To steer a patrol robot's front wheel, a tie rod must turn the wheel's knuckle about its kingpin. Seen from the kingpin's axis (x outward, y forward), the knuckle's flat top reaches from x -17 to 34 and is 40 wide, with M6 threads at (27, 12) and (27, -12); the 16 mm kingpin comes up through it and seats its 24 mm head on this part, 6 above the knuckle. The tie rod's ball hangs on an M10 bolt at (-16, -70), its centre 40 below the knuckle's top, and pulls or pushes along x with up to 800 N. Left and right wheels mirror each other, 200 parts a year in all, in spray and grit.

A flat plate does this job, and turned over it serves the other wheel too, so one laser-cut outline covers both sides. It is tumbled and zinc plated.

The thickness is 6, as the kingpin's head asks. The ball hangs 43 below the plate's middle, so the rod mostly twists the arm: 800 x 43 = 34 N m. Where the arm is about 30 wide that gives some 107 MPa of shear, equal to about 185 MPa in tension. S235 would keep little in hand, so I choose S355.

The plate covers the knuckle's top and narrows toward the ball, with a 10 mm radius in the inner corner. Two 6.6 holes take the screws and a 16.2 hole clears the kingpin. The 10.2 hole for the ball's bolt is close, so that the joint can hardly shift.

The part in build123d (millimetres):

```python
"""Steering lever."""

import math
from functools import cache
from build123d import *

PLATE = 6
PIN_D = 16
LEVER_END = (-16, -70)
CLEAR = {3: 3.4, 4: 4.5, 5: 5.5, 6: 6.6, 8: 9, 10: 10.5}


def outline(corners, grow=0):
    """A face through corners (u, v) or (u, v, radius), made larger all round by grow."""
    with BuildLine() as line:
        radii = [c[2] if len(c) > 2 else 0 for c in corners]
        points, ends = [Vector(c[0], c[1]) for c in corners], []
        for before, point, after, radius in zip(points[-1:] + points, points, points[1:] + points[:1], radii):
            back, on = (before - point).normalized(), (after - point).normalized()
            run = radius / math.tan(math.radians(back.get_angle(on)) / 2)
            ends.append((point + back * run, point + on * run))
            if radius:
                TangentArc(*ends[-1], tangent=-back)
        for a, b in zip(ends, ends[1:] + ends[:1]):
            if (a[1] - b[0]).length > 1e-4:
                Line(a[1], b[0])
    face = Face(line.wire().offset_2d(grow, Kind.INTERSECTION) if grow else line.wire())
    return face if face.normal_at().Z > 0 else -face


def plate(corners, thickness, holes=()):
    """A flat piece on z = 0. holes: (x, y, d)."""
    with BuildPart() as flat:
        extrude(outline(corners), amount=thickness)
        for x, y, d in holes:
            with Locations((x, y)):
                Hole(d / 2)
    return flat.part


LEVER_SCREWS = [(27, 12), (27, -12)]


@cache
def make_steering_lever():
    x, y = LEVER_END
    corners = [(-17, 21, 10), (x - 13, y - 13, 12), (x + 13, y - 13, 12), (14, -23, 10), (36, -23, 4), (36, 21, 4)]
    return plate(corners, PLATE, [(0, 0, PIN_D + 0.2), (x, y, 10.2), *[(*spot, CLEAR[6]) for spot in LEVER_SCREWS]])


result = make_steering_lever()
```
